A motorcycle foot lever turns on this piece, which an M8 screw holds to a fixed aluminium carrier.

- The lever's hub is 25 mm across and 15 mm long. It holds a PTFE-lined bush of 15 mm bore, also 15 mm long, which turns with it.
- The carrier offers a flat face with an M8 tapped hole. At the outer end a 21 mm washer and the screw's head close the stack.
- With the screw fully tight the lever must still turn freely, with no more than 0.5 mm of end play, and must not rub on the carrier.
- Worst load, from hard braking: 1.8 kN across the pivot and a tilting moment of 32 Nm on the bush.
- Rain, grit and road salt, with no regular greasing.
- 1,200 a year.

The tilt matters more than the direct load. Across the bush, 1.8 kN on 15 × 15 mm is only 8 MPa, but 32 Nm adds about 57 MPa at its ends. A soft or rough journal would wear there and spoil the lining. I use 420 stainless, which can be hardened and also stands the weather, turned from bar and then ground to 14.97 mm.

The length gives the lever its freedom. A 1 mm collar, 15 mm of bush and 0.3 mm of play make 16.3 mm, so the screw clamps the sleeve and never the lever.

The collar is 21 mm across. It keeps the hub off the carrier and spreads the clamp load over the aluminium. A 1 mm wide relief beside it lets the grinding wheel finish the journal up to the shoulder. The bore is 8.2 mm, close on the M8 screw, and the outer end has a 0.3 mm chamfer to lead the bush on.

The model, in CadQuery:

```python
"""Pivot sleeve. Clamped by the pivot screw; the lever turns on it between its collar and the washer."""

import cadquery as cq

HUB_T = 15
BUSH_BORE = 15
WASHER_D = 21
PIVOT_BORE = 8.2
JOURNAL_D, COLLAR_T, RELIEF_W, END_PLAY = BUSH_BORE - 0.03, 1, 1, 0.3  # hardened sleeve, ground to f7
SLEEVE_L = COLLAR_T + HUB_T + END_PLAY

journal, bore = JOURNAL_D / 2, PIVOT_BORE / 2

result = (
    cq.Workplane("XZ")
    .moveTo(bore, 0)
    .lineTo(WASHER_D / 2, 0)
    .lineTo(WASHER_D / 2, COLLAR_T)
    .lineTo(journal, COLLAR_T)
    .threePointArc((journal - RELIEF_W / 2, COLLAR_T + RELIEF_W / 2), (journal, COLLAR_T + RELIEF_W))
    .lineTo(journal, SLEEVE_L - 0.3)
    .lineTo(journal - 0.3, SLEEVE_L)
    .lineTo(bore, SLEEVE_L)
    .close()
    .revolve(360, (0, 0, 0), (0, 1, 0))
)
```
